The lower end of a robot's spring balancer swings on a pin that stands out from the side of an iron casting. Datum: the casting's machined face, distances outward.

- Casting: a bore of 36 mm, 30 mm deep, and four M8 threads on a 64 mm circle.
- Balancer eye: a plate 30 mm thick, from 18 to 48 mm, about 38 mm in radius round the pin. Its bearing has a 25 mm bore and the same width.
- The bearing's inner ring must be clamped from the open end, by a washer on an M10 screw.
- Pull of the spring: up to 7.9 kN, square to the pin, at every swing of the arm.
- The pin must come out from outside, for exchange.
- Scale dust. 3,000 a year.

The spring pulls on an overhung pin, 33 mm from the face: 7,900 x 0.033 = 261 N m. A plug of 35.96 mm, 28 mm deep in the bore, takes the cross force, and an 88 mm flange with four M8 screws holds it square.

The eye sweeps over the screws with little room. The flange is 14 mm thick, and the heads are sunk 8.5 mm into it, so 4 mm stay free to the eye. A 31 mm collar bridges that gap and gives the inner ring its shoulder.

At the root of the 25 mm journal the stress is 7,900 x 15 / 1,534 = 77 MPa. It varies with each swing, at a sharp step, so I turn the pin from 42CrMo4. The journal stops 0.3 mm inside the bearing's end, and the washer clamps the ring.

The model, in build123d:

```python
"""Balancer pin. z runs outward along the pin, and the casting's machined face lies at z = 262."""

import math
from typing import NamedTuple
from build123d import *

X = Vector(1, 0, 0)
Z = Vector(0, 0, 1)


class Round(NamedTuple):
    """A turned piece. From start upward, each step is (diameter, up to z); a cone adds its last diameter."""
    outside: list
    inside: list = []
    start: float = 0
    edge: float = 0.5


class Bore(NamedTuple):
    """A round seat or face, cut from top down to floor round a cored hole, or round an island that stays.
    Seats that are in line are only roughed from their own sides, and finished together."""
    name: str
    on: Plane
    d: float
    floor: float
    top: float
    cored: float = 0
    island: float = 0
    lead: float = 0
    in_line: bool = False


class Pocket(NamedTuple):
    """A flat floor in its plane, w by h with corners of radius r, cleared up to top."""
    name: str
    on: Plane
    w: float
    h: float
    top: float
    r: float = 25


class Holes(NamedTuple):
    """Holes that go down from their plane; above it, each is spot-faced sink_d wide up to sink."""
    name: str
    on: Plane
    spots: list
    d: float
    depth: float
    kind: str = "drill"
    through: bool = True
    sink: float = 0
    sink_d: float = 0
    screw: int = 0
    fine: float = 0


SCREWS = {3: (0.5, 3.4, 6.5, 5.5, 2.5), 4: (0.7, 4.5, 8, 7, 3), 5: (0.8, 5.5, 10, 8.5, 4), 6: (1, 6.6, 11, 10, 5),
          8: (1.25, 9, 15, 13, 6), 10: (1.5, 11, 18, 16, 8), 12: (1.75, 13.5, 20, 18, 10),
          16: (2, 17.5, 26, 24, 14), 20: (2.5, 22, 40, 30, 17)}
BORED = 19  # turned holes from this size are bored and chamfered, smaller ones only drilled
TAP_RUNOUT = 2  # pitches of core hole under a blind thread


def polar(r, angle):
    return r * math.cos(math.radians(angle)), r * math.sin(math.radians(angle))


def ring(d, count, first=None):
    """Spots evenly spaced on a circle; the first lies half a step from x, or at the angle given."""
    return [polar(d / 2, (180 / count if first is None else first) + 360 * k / count) for k in range(count)]


def four(u, v):
    return [(u, v), (-u, v), (-u, -v), (u, -v)]


def oblong(w, h, r, u=0, v=0):
    return [(u + a, v + b, r) for a, b in four(w / 2, h / 2)]


def level(z, x=0, y=0, way=1):
    """A plane that looks up, or down."""
    return Plane((x, y, z), X, Z * way)


def tapped(name, on, spots, size, depth, through=False, sink=0, sink_d=0):
    return Holes(name, on, spots, size, depth, "tap", through, sink, sink_d, size)


def cleared(name, on, spots, size, depth, sink=0):
    """Clearance holes for screws whose heads bear on the plane."""
    return Holes(name, on, spots, SCREWS[size][1], depth, "drill", True, sink, SCREWS[size][2], size)


CENTRE = [(0, 0)]
SLIP = 0.04  # play of a spigot in a bored seat, taken off the shaft
HOOD_Y = 262
BALANCER_Y = 295
EYE_T = 30
JOURNAL = [(31, BALANCER_Y - EYE_T / 2), (25, BALANCER_Y + EYE_T / 2 - 0.3)]
JOURNAL_THREAD = tapped("retainer screw", level(JOURNAL[1][1]), CENTRE, 10, 20)
BALANCER_PIN = Round([(36 - SLIP, HOOD_Y), (88, 276), *JOURNAL], [], HOOD_Y - 28)
BALANCER_PIN_SCREWS = cleared("pin screws", level(267.5), ring(64, 4), 8, 5.5, 8.5)


def outline(corners, on=Plane.XY):
    """A face through corners (u, v, radius), which looks along the plane's normal."""
    if sum(a[0] * b[1] - a[1] * b[0] for a, b in zip(corners, corners[1:] + corners[:1])) < 0:
        corners = corners[::-1]
    points, bends = [Vector(u, v) for u, v, _ in corners], []
    for k, (here, (_, _, r)) in enumerate(zip(points, corners)):
        back, ahead = (points[k - 1] - here).normalized(), (points[(k + 1) % len(points)] - here).normalized()
        half = math.radians(back.get_angle(ahead)) / 2
        leg, crown = r / math.tan(half), r / math.sin(half) - r
        bends.append([here + back * leg, here + (back + ahead).normalized() * crown, here + ahead * leg] if r else [here])
    edges = []
    for bend, following in zip(bends, bends[1:] + bends[:1]):
        if len(bend) == 3:
            edges.append(Edge.make_three_point_arc(*bend))
        edges.append(Edge.make_line(bend[-1], following[0]))
    return on * Face(Wire(edges))


def prism(corners, on, low, high, edge=0):
    """An outline drawn out square between two heights over its plane, with both rims rounded."""
    with BuildPart() as body:
        extrude(outline(corners, on.offset(low)), high - low)
        if edge:
            fillet(body.faces().filter_by(on).edges(), edge)
    return body.part


def spun(corners, on=Plane.XY):
    """A half section (radius, height, fillet) revolved about the plane's normal."""
    return Solid.revolve(outline(corners, Plane(on.origin, on.x_dir, -on.y_dir)), 360, Axis(on.origin, on.z_dir))


def contour(steps, start):
    """The points (radius, z) along a list of steps."""
    points = []
    for d, end, *last in steps:
        points += [(d / 2, start), ((last or [d])[0] / 2, end)]
        start = end
    return points


def half_section(shape):
    """The outline (radius, z) of a turned piece, with its outside corners chamfered."""
    inside = shape.inside or [(0, shape.outside[-1][1])]
    corners = [Vector(p) for p in contour(shape.outside, shape.start) + contour(inside, shape.start)[::-1]]
    corners = [p for k, p in enumerate(corners) if p != corners[k - 1]]
    points = []
    for k, here in enumerate(corners):
        back, ahead = corners[k - 1] - here, corners[(k + 1) % len(corners)] - here
        drilled = any(2 * here.X == d < BORED for d, *_ in inside)
        broken = not drilled and ahead.cross(back).Z > 0 and min(back.length, ahead.length) > 2 * shape.edge > 0
        points += [here + way.normalized() * shape.edge for way in (back, ahead)] if broken else [here]
    return [(p.X, p.Y) for p in points]


def pitch_of(holes):
    return holes.fine or SCREWS[holes.d][0]


def waste(cut):
    """The solids that a machined feature takes away."""
    if isinstance(cut, Pocket):
        return [prism(oblong(cut.w, cut.h, min(cut.r, cut.h / 2 - 0.01)), cut.on, 0, cut.top)]
    if isinstance(cut, Bore):
        inner, r = cut.island / 2, cut.d / 2
        mouth = [(r, -cut.lead, 0), (r + cut.lead + cut.top, cut.top, 0)] if cut.lead else [(r, cut.top, 0)]
        return [spun([(inner, cut.floor, 0), (r, cut.floor, 0), *mouth, (inner, cut.top, 0)], cut.on)]
    steps = [(cut.d, 0)] * bool(cut.d) + [(cut.sink_d, cut.sink)] * bool(cut.sink)
    bottom = -cut.depth
    if cut.kind == "stepped":
        steps[:1] = [(cut.d, 0.3 * (cut.d - cut.sink_d)), (cut.d, 0, cut.sink_d)]
    if "tap" in cut.kind and not cut.through:
        steps.insert(0, (cut.d - pitch_of(cut), bottom))
        bottom -= TAP_RUNOUT * pitch_of(cut)
    half = [(r, z, 0) for r, z in dict.fromkeys([(0, bottom), *contour(steps, bottom), (0, cut.sink)])]
    return [spun(half, Plane(cut.on.from_local_coords(spot), cut.on.x_dir, cut.on.z_dir)) for spot in cut.spots]


def machine(cuts):
    """Takes the features off the part that is being built."""
    for cut in cuts:
        add(waste(cut), clean=cut is cuts[-1], mode=Mode.SUBTRACT)


shape = BALANCER_PIN
cuts = [BALANCER_PIN_SCREWS, JOURNAL_THREAD]

with BuildPart() as piece:
    with BuildSketch(Plane.XZ):
        Polygon(*half_section(shape), align=None)
    revolve(axis=Axis.Z)
    machine(cuts)

result = piece.part
```
